This panel is the floor of a 1.9 kg tabletop robot's box, 180 mm wide and 290 mm long, whose floor slopes 7° to its lid. Positions are from the middle of the front edge, x right and y back. Side walls 8 mm thick stand at x = ±86, with fixings at y = 95, 178 and 261 and locating pins 2.5 mm thick at 55 and 220; end walls are fixed at x = ±40 and pinned at ±65, at y = 5 and 288.6. On top go circuit boards, held 5 mm up on spacers 5 mm wide, with hole patterns of 36 x 92 about (58, 165), 48 x 17 about (-8, 232) and (-28, 262), and 19 x 56 about (-65, 140); computer straps at x = -44 and 28, y = 125.5 and 210.5; and a cord eye at (-76, 185). Underneath, leg hinges are fixed at x = ±68 and ±80, y = 22, and x = ±74, y = 88. A warm 42 mm square motor hangs about 26 mm above (0, 82) and needs air. Ten a year.

The panel must take some forty-five fixings from both faces and stay light, so it is 8 mm plywood, routed from below and then turned over. Its length is 290 / cos 7° = 292 mm, which brings its ends to within 1 mm of flush with the sloping box.

Wall screws come from below through countersunk holes. The locating pins sit tight in 2.4 mm holes, 5.6 mm deep. Board screws get 1.5 mm pilots that stop about 1.5 mm short of the far face. Each spacer stands in a seat 5.2 mm wide and 1 mm deep, so it stays put while the board is laid on.

Eight slots of 50 x 6 mm lie in two columns under the motor, about 24 cm² in all. The 6 mm bars between them and the 10 mm web down the middle keep the floor in one piece there. The slots' corners have the 1.6 mm radius that the cutter leaves.

The part in CadQuery (millimetres):

```python
"""Bottom panel."""

import cadquery as cq

PLY = 8
BOX_WIDTH = 180
BOTTOM_LENGTH = 292
WALL_X = (BOX_WIDTH - PLY) / 2
SIDE_SCREW_Y, END_SCREW_X, END_SCREW_Y = (95, 178, 261), 40, (5, 288.6)
DOWEL_SUNK = 5.5
DOWEL_PILOT = 2.4
SIDE_DOWEL_Y, END_DOWEL_X = (55, 220), 65
VENT, VENT_X, VENT_Y = (50, 6), 30, (64, 76, 88, 100)  # air comes in under the stepper and leaves by the gap under the lid
ROUTER_RADIUS = 1.6
STAY_X = -76
STAY_FLOOR_Y = 185
EYE_THREAD = (3, 6.5)
EYE_PILOT = 2
WOOD_HEAD = 5
WOOD_CLEAR = 2.8
WOOD_PILOT = 1.7
SHORT_SCREW = 10
THIN_TAB = 4
BOARD_PILOT = 1.5
BOARD_SCREW = 13
FOOT_X = 74
FOOT_Y = 36
FOOT_HINGE_HOLES = ((-6, -14), (6, -14), (0, 52))
PCB = 1.6
SPACER = 5
SPACER_SEAT_D, SPACER_SEAT = 5.2, 1
COMPUTER_AT = (-8, 168)
COMPUTER_SIZE = (88, 56, 24.5)
STRAP_WALL, STRAP_GRIP, STRAP_SCREW_X = 3, 6, 36
BOARD_AT = (58, 165)
BOARD_HOLES = (36, 92)
CONVERTER_AT = ((-8, 232), (-28, 262))
CONVERTER_HOLES = (48, 17)
SERVO_DRIVER_AT = (-65, 140)
SERVO_DRIVER_HOLES = (56, 19)
SIDES = (-1, 1)


def corners(size, at=(0, 0)):
    return [(at[0] + i * size[0] / 2, at[1] + j * size[1] / 2) for i in SIDES for j in SIDES]


TOP = cq.Workplane("XY", origin=(0, 0, PLY))
# x runs the other way here, but the holes from below are the same on both sides
UNDER = cq.Workplane(cq.Plane(origin=(0, 0, 0), xDir=(-1, 0, 0), normal=(0, 0, -1)))

SIDE_SCREWS = [(i * WALL_X, y) for i in SIDES for y in SIDE_SCREW_Y]
END_SCREWS = [(i * END_SCREW_X, y) for y in END_SCREW_Y for i in SIDES]
SIDE_DOWELS = [(i * WALL_X, y) for i in SIDES for y in SIDE_DOWEL_Y]
END_DOWELS = [(i * END_DOWEL_X, y) for y in END_SCREW_Y for i in SIDES]
FOOT_HINGE_SCREWS = [(i * FOOT_X + x, FOOT_Y + y) for i in SIDES for x, y in FOOT_HINGE_HOLES]
STRAP_SCREWS = corners((2 * STRAP_SCREW_X, COMPUTER_SIZE[0] - STRAP_GRIP + STRAP_WALL), COMPUTER_AT)
BOARD_SCREWS = (
    corners(BOARD_HOLES, BOARD_AT)
    + corners(CONVERTER_HOLES, CONVERTER_AT[0])
    + corners(CONVERTER_HOLES, CONVERTER_AT[1])
    + corners(SERVO_DRIVER_HOLES[::-1], SERVO_DRIVER_AT)  # this board stands crosswise
)
VENTS = [(i * VENT_X, y) for i in SIDES for y in VENT_Y]


def drill(panel, side, places, d, depth):
    """Blind holes with flat ends, from the top or from below."""
    return panel.copyWorkplane(side).pushPoints(places).hole(d, depth)


panel = cq.Workplane("XY").box(BOX_WIDTH, BOTTOM_LENGTH, PLY, centered=(True, False, False))

# Seats for 2.5 mm countersunk wood screws
panel = panel.copyWorkplane(UNDER).pushPoints(SIDE_SCREWS + END_SCREWS).cskHole(WOOD_CLEAR, WOOD_HEAD + 0.2, 90)

# Pilot holes
panel = drill(panel, UNDER, FOOT_HINGE_SCREWS, WOOD_PILOT, SHORT_SCREW + 0.1 - THIN_TAB)
panel = drill(panel, TOP, STRAP_SCREWS, WOOD_PILOT, SHORT_SCREW + 0.1 - THIN_TAB)
panel = drill(panel, TOP, BOARD_SCREWS, BOARD_PILOT, BOARD_SCREW + 0.1 - SPACER - PCB)
panel = drill(panel, TOP, [(STAY_X, STAY_FLOOR_Y)], EYE_PILOT, EYE_THREAD[1] + 0.1)
panel = drill(panel, TOP, SIDE_DOWELS + END_DOWELS, DOWEL_PILOT, DOWEL_SUNK + 0.1)

# Spacer seats
panel = drill(panel, TOP, BOARD_SCREWS, SPACER_SEAT_D, SPACER_SEAT)

vents = cq.Workplane("XY").pushPoints(VENTS).rect(*VENT).extrude(PLY).edges("|Z").fillet(ROUTER_RADIUS)

result = panel.cut(vents)
```
